A pleated bellows keeps dust and lint out of the slot in a testing machine's column. We need the strip that joins the bellows to the moving crosshead.

The strip sits on a bar, 80 mm wide, 12 deep and 20 high, that stands on the crosshead. The bar's front face has two M4 threads, 30 mm to each side of its middle and 10 mm from the crosshead. The bellows begins 13 mm beyond that screw line, on the side away from the crosshead. Its flat end fold is 150 mm wide and is bonded over a band from 1 to 13.5 mm behind the bar's front face.

Fixed cover lips pass 4.5 mm in front of the bar's face and the column's tube 15 mm behind it. The side covers are 157 mm apart. The heavier bellows weighs 160 g and may hang from its strip. We build 400 strips a year.

The screwed face and the bonded face lie at right angles, so the strip is an angle: 1 mm DC01, laser-cut, folded once and painted. The load is only 0.16 x 9.81 = 1.6 N.

The screwed leg has two 4.5 mm holes at 60 mm centres. It ends 0.2 mm short of the crosshead, so that it seats on the bar and not on its own edge.

The bonded leg is 14.5 mm deep over the sheet. That covers the whole fold and leaves 1.5 mm to the column's tube. Its inner face lies 2 mm beyond the end of the bar.

At 150 mm the strip is as wide as the cloth and leaves 3.5 mm to each side cover. It overhangs the bar by 35 mm at each end, where the fold keeps the thin sheet straight.

CAD program (build123d, mm):

```python
"""Bellows end. y = 0 is the strip's front face, 1 in front of the bar's; z = 0 is the screw line, and z runs away from the crosshead."""

from build123d import *

RIGHT = (1, 0, 0)
REAR = (0, 1, 0)
SIDES = (-1, 1)
ON_FACE = (Align.CENTER, Align.CENTER, Align.MIN)
CLEAR = {3: 3.4, 4: 4.5, 5: 5.5, 6: 6.6, 8: 9, 10: 11, 12: 13}
BELLOWS_W = 150
END_T = 1
END_FOLD = 14.5
BAR_H = 20
END_SCREW_X, END_RISE, END_GAP = 30, 13, 0.2


def facing(point, way):
    """The place at a point, with its z axis along a way."""
    return Plane(origin=point, x_dir=REAR if abs(way[0]) == 1 else RIGHT, z_dir=way).location


def outline(corners, plane=Plane.XY):
    """A sketch through corners (u, v), or (u, v, radius) where they are rounded."""
    with BuildSketch() as sketch:
        with BuildLine():
            Polyline(*[c[:2] for c in corners], close=True)
        make_face()
        for u, v, radius in (c for c in corners if len(c) == 3):
            fillet(sketch.vertices().sort_by_distance((u, v, 0))[0], radius)
    return plane * sketch.sketch


def sheet_face(path, offset, t):
    """The corners of a face of a sheet that lies left of a path; bends have an inside radius of t."""
    ways = [(Vector(b) - Vector(a)).normalized() for a, b in zip(path, path[1:])]
    corners = []
    for point, a, b in zip(path, ways[:1] + ways, ways + ways[-1:]):
        corner = Vector(point) + Vector(-a.Y - b.Y, a.X + b.X) * (offset / (1 + a.dot(b)))
        radius = 2 * t - offset if a.cross(b).Z > 0 else t + offset
        corners.append((corner.X, corner.Y) if a is b else (corner.X, corner.Y, radius))
    return corners


def folded(path, t, plane=Plane.XY):
    """The section of a folded sheet that lies left of a path."""
    return outline(sheet_face(path, 0, t) + sheet_face(path, t, t)[::-1], plane)


def bosses(places, way, d, length, mode=Mode.ADD):
    with Locations(*[facing(p, way) for p in places]):
        Cylinder(d / 2, length, align=ON_FACE, mode=mode)


def holes(places, way, d, depth):
    bosses(places, way, d, depth, Mode.SUBTRACT)


def bellows_strip(width, screw_x, drop, rise):
    extrude(folded([(END_FOLD, rise), (0, rise), (0, END_GAP - drop)], END_T, Plane.YZ), width / 2, both=True)
    holes([(s * screw_x, 0, 0) for s in SIDES], REAR, CLEAR[4], END_T)


with BuildPart() as part:
    bellows_strip(BELLOWS_W, END_SCREW_X, BAR_H / 2, END_RISE)

result = part.part
```
